This door closes the left flank of a floor-cleaning robot ahead of the wheel and is pulled off by hand to reach the roller drive; 4,000 are needed a year. In mm from the centre line (x), mid-length (y, nose negative) and floor (z), it meets the bumper along a line from (152, -202) to (196, -211), the front cover's lower edge at z 124.3 and a side cover that begins at y -31.5, and it carries on the bumper's face through (204, -172), (212, -90) and (207, -30), with a band 8 proud below z 50. Two steel tabs can hold it, with outer faces at x 183 (y -193, up to z 95) and x 189 (y -41.5, down to z 112), while the drive behind reaches x 184 and a water elbow at y -166 reaches x 190. A reed switch on the front tab's rear edge reaches x 189.5 between y -186 and y -181; it needs a magnet in the door at that tab, and stops rollers and wheels when the door is off. It gets wet, and it hits shelving.

The door must come off without tools and survive knocks, so it is injection moulded in PC-ABS with a 2.8 wall.

Magnets suit the two steel tabs, and the front one works the switch. Each sits in a boss 12 across, in a pocket 8.2 wide and 5 deep for an 8 × 5 magnet. The boss mouths lie at x 183 and x 189, level with the tabs' faces, at z 86 and z 117, where each magnet lies wholly on its tab.

On their own, the magnets do not hold the door against shelving. Each pulls about 20 N at most, with a lever of 6 at the front boss and of 5 at the rear one, where the tab ends; a knock on the band at z 42 has a lever of about 54, so (20 × 6 + 20 × 5) / 54 = 4 N would tip the hem in and throw the door off. So the top edge has a lip 3 thick that rises to z 128 behind the front cover, 0.5 inside that cover's 3 wall, and a knock presses it against the cover. It stands in two lengths: from y -158 to y -140, near the corner, where the cover is stiffer, and from y -110 to y -66. The space between them clears a motor pulley as the door drops, and the rear end clears a sensor lead at y -60 behind the right door, which is this one mirrored.

If the front length takes a knock of 100 N alone, with a lever of about 37, it bears 100 × 54 / 37 = 146 N, and its root, a ledge 3 high, joins the wall with its middle at z 122.2, 5.8 below the lip's top. There it bends at 146 × 5.8 / (18 × 3² / 6) = 31 MPa and is pulled at 146 / (18 × 3) = 3 MPa, together about two thirds of what PC-ABS yields at. The cover's edge gives under such a load, but the lip moves with it and stays behind it. The lip's root may leave a faint sink under the seam.

The door comes off hem first and drops 128 - 124.3 = 3.7 to free the lip; its shoulder has about 5 above the front tab and the switch, so the lip can't be much higher.

For the pull, a finger pocket 23 wide is let into the lower band. It is open below and reaches up to z 49.5, so a finger enters from the hem at z 34. A 5 mm hole in its floor takes a coloured finger tab.

Apart from the lip, the top edge stops at z 123.7, which leaves 0.6 to the front cover. The seam to the bumper is also 0.6. The lower band is bevelled off short of the rear edge.

CAD program (build123d, mm):

```python
"""Left door."""

import math
from functools import cache
from itertools import accumulate
from build123d import *

X, Y, Z = Vector(1, 0, 0), Vector(0, 1, 0), Vector(0, 0, 1)
BUMPER_WALL = 2.8
SEAM, BOND = 0.6, 0.1  # gap between covers, glue line
FOOT = [(0, -232), (63, -228), (114, -218), (152, -202), (177, -164), (194, -88), (201, -30), (205, 44), (200, 115), (178, 168), (140, 210), (85, 240), (0, 255)]
BUMPER = [(0, -261), (65, -257), (127, -245), (180, -219), (204, -172), (212, -90), (207, -30), (211, 44), (208, 118), (186, 174), (146, 218), (89, 249), (0, 265)]
BUMPER_STRIP = [(0, -270), (66, -266), (130, -253), (185, -225), (211, -175), (220, -90), (214, -30), (218, 44), (215, 120), (192, 178), (151, 223), (92, 256), (0, 272)]
HEM = 34
SHOULDER = 101
BELT_LINE = 124
DOOR_SEAM, DOOR_END, STRIP_TOP = [(152, -202), (196, -211)], -34, 50
CATCH_AT = (203, -166, 42)
DOOR_MAGNETS, MAGNET = [(183, -193, 86), (189, -41.5, 117)], (8, 5)
COVER_WALL, LIP_PLAY = 3, 0.5  # the front cover's wall, and the lip's gap to it
LIP_Y, LIP_TOP, LIP_T = [(-158, -140), (-110, -66)], 128, 3  # a motor pulley lies between the two lengths


def cut(*tools):
    add(list(tools), mode=Mode.SUBTRACT)


def span(x0, x1, y0, y1, z0, z1):
    return Solid.make_box(abs(x1 - x0), abs(y1 - y0), abs(z1 - z0), Plane((min(x0, x1), min(y0, y1), min(z0, z1))))


def face_at(at, way):
    """A sketch plane that looks along way; its first axis is x, or y if it looks along x."""
    way = Vector(way).normalized()
    return Plane(at, x_dir=Y if abs(way.X) > 0.99 else X if abs(way.X) < 1e-9 else Z.cross(way), z_dir=way)


def rod(at, way, d, length, draft=0):
    """A cylinder from at; with draft it narrows along its way."""
    if draft:
        return Solid.make_cone(d / 2, d / 2 - length * math.tan(math.radians(draft)), length, face_at(at, way))
    return Solid.make_cylinder(d / 2, length, face_at(at, way))


def boss(at, way, d, pilot, length=60):
    """A cored boss, from its seat toward the wall that it stands on."""
    return rod(at, way, d, length, -0.6).cut(rod(at, way, pilot, length, 0.6))


def outline(points):
    """A closed outline; a third number rounds that corner."""
    with BuildSketch() as sketch:
        Polygon(*[p[:2] for p in points], align=None)
        for x, y, *radius in points:
            if radius and radius[0]:
                fillet(sketch.vertices().sort_by_distance((x, y, 0))[0], radius[0])
    return sketch.face()


def drawn(face, plane, length, draft):
    """A face extruded along its plane's normal; with draft it narrows on its way."""
    solid = Solid.extrude(face, plane.z_dir * length)
    flanks = [f for f in solid.faces() if abs(f.normal_at().dot(plane.z_dir)) < 0.5]
    return solid.draft(flanks, plane, draft) if draft else solid


def prism(plane, points, length, draft=0):
    return drawn(plane * outline(points), plane, length, draft)


def slab(axis, points, start, end):
    """An outline in (y, z), (x, z) or (x, y), drawn along "x", "y" or "z"."""
    low, high = sorted((start, end))
    return prism({"x": Plane.YZ.offset(low), "y": Plane.XZ.offset(-high), "z": Plane.XY.offset(low)}[axis], points, high - low)


def pad(at, way, w, h, r, length, draft=0):
    """A rounded rectangle drawn from at."""
    plane = face_at(at, way)
    with BuildSketch(plane) as sketch:
        RectangleRounded(w, h, max(r, length * math.tan(math.radians(draft)) + 0.4))
    return drawn(sketch.sketch.face(), plane, length, draft)


def height(plane, y):
    return plane[0] + plane[1] * y


def above(plane, lift=0):
    return slab("x", [(-400, height(plane, -400) + lift), (400, height(plane, 400) + lift), (400, 900), (-400, 900)], -400, 400)


def both(half):
    """The whole of an outline whose left half is given."""
    return [*half, *[(-x, *rest) for x, *rest in half[::-1] if x]]


def mix(a, b, t):
    return [(p[0] + (q[0] - p[0]) * k, p[1] + (q[1] - p[1]) * k) for p, q, k in zip(a, b, t if isinstance(t, list) else [t] * len(a))]


def inward(half, inset):
    """A plan moved in along its normals."""
    ring, moved = [Vector(p) for p in both(half)], []
    for k in range(len(half)):
        back, on = ring[k] - ring[k - 1], ring[k + 1] - ring[k]
        way = (back.normalized() * on.length + on.normalized() * back.length).normalized()
        step = inset[k] if isinstance(inset, list) else inset
        moved.append((ring[k].X - way.Y * step if half[k][0] else 0, ring[k].Y + way.X * step))
    return moved


def form(rows, ruled=False, seam_at_tail=False):
    """A smooth body through rows of (plan, plane or height)."""
    start = (len(rows[0][0]) - 1) * seam_at_tail
    rings = [both(half)[start:] + both(half)[:start] for half, _ in rows]
    middle = rings[len(rings) // 2]
    knots = [0, *accumulate(math.dist(a, b) for a, b in zip(middle, middle[1:] + middle[:1]))]
    planes = [plane if isinstance(plane, tuple) else (plane, 0) for _, plane in rows]
    way = X * (-1 if seam_at_tail else 1)
    sections = [Edge.make_spline([Vector(x, y, height(plane, y)) for x, y in ring + ring[:1]], [way, way], parameters=knots, scale=False) for ring, plane in zip(rings, planes)]
    body = Solid.make_loft([Wire([edge]) for edge in sections], ruled)
    for face in body.faces().filter_by(GeomType.BSPLINE):  # a knot at mid height leaves the shape as it is and speeds up cuts
        surface = face.geom_adaptor()
        surface.InsertVKnot(sum(surface.Bounds()[2:]) / 2, 1, 1e-6, False)
    return body


@cache
def bumper_form(inset):
    """A slightly crowned face, and a cove that sweeps in to the front shell."""
    drop = 0.85 * inset
    face = form([(inward(BUMPER, inset + 0.3 * ((z - 70) / 35) ** 2), z) for z in range(0, 141, 20)], seam_at_tail=True)
    rows = [(99, -0.3), (SHOULDER, 0), (103, 0.28), (106, 0.54), (111, 0.77), (117, 0.93), (BELT_LINE, 1), (132, 1.02)]
    cove = form([(inward(mix(BUMPER, FOOT, t), inset), z - drop) for z, t in rows], seam_at_tail=True)
    return face.cut(above((99.5 - drop, 0)).cut(cove))


@cache
def strip_form(inset):
    top = STRIP_TOP - inset
    return form([(inward(BUMPER_STRIP, inset), 5), (inward(BUMPER_STRIP, inset), top - 3), (inward(BUMPER, inset + 2), top + 0.5)], True, True)


def before_doors(gap):
    (x0, y0), (x1, y1) = DOOR_SEAM
    slope = (y1 - y0) / (x1 - x0)
    return slab("z", both([(0, -330), (280, -330), (280, y0 + (280 - x0) * slope + gap), (100, y0 + (100 - x0) * slope + gap)])[:-1] + [(-280, -330)], -20, 170)


def catch_pocket(grow):
    x, y, z = CATCH_AT
    return pad((x - grow, y, z - 6), X, 23 + 2 * grow, 27 + 2 * grow, 2 + grow, 22, -3)


@cache
def door_form(inset):
    end = DOOR_END - 8 - 1.2 * inset  # the rail is bevelled off short of the rear edge
    rail = strip_form(inset).cut(slab("z", [(230, end - 8), (230, -20), (190, -20), (190, end + 12)], 20, 70))
    return bumper_form(inset).fuse(rail).cut(catch_pocket(inset))


@cache
def lip_form(inset):
    """Follows the foot of the front cover, and leans in as it does."""
    return form([(inward(FOOT, inset + (z - BELT_LINE) / 25), z) for z in (110, 140)], True, True)


def lip(front, rear):
    """Stands behind the front cover, so that a knock on the hem can't throw the door off."""
    edge, face = BELT_LINE - SEAM / 2, COVER_WALL + LIP_PLAY
    block = lip_form(BUMPER_WALL - 1) & span(150, 250, front, rear, edge - LIP_T, LIP_TOP)
    return block.cut(lip_form(face + LIP_T), span(150, 250, front - 1, rear + 1, edge, LIP_TOP + 1).cut(lip_form(face)))


@cache
def make_left_door():
    with BuildPart() as door:
        add(door_form(0) & span(120, 250, -230, DOOR_END, HEM, BELT_LINE - SEAM / 2))
        cut(before_doors(SEAM / 2))
        cut(door_form(BUMPER_WALL).cut(*[boss(at, X, 12, 6, 25) for at in DOOR_MAGNETS]))
        cut(*[rod(at, X, MAGNET[0] + 2 * BOND, MAGNET[1], 0.6) for at in DOOR_MAGNETS])
        cut(rod(Vector(CATCH_AT) - X * 5, X, 5, 8))
        add([lip(*ends) for ends in LIP_Y])
    return door.part


result = make_left_door()
```
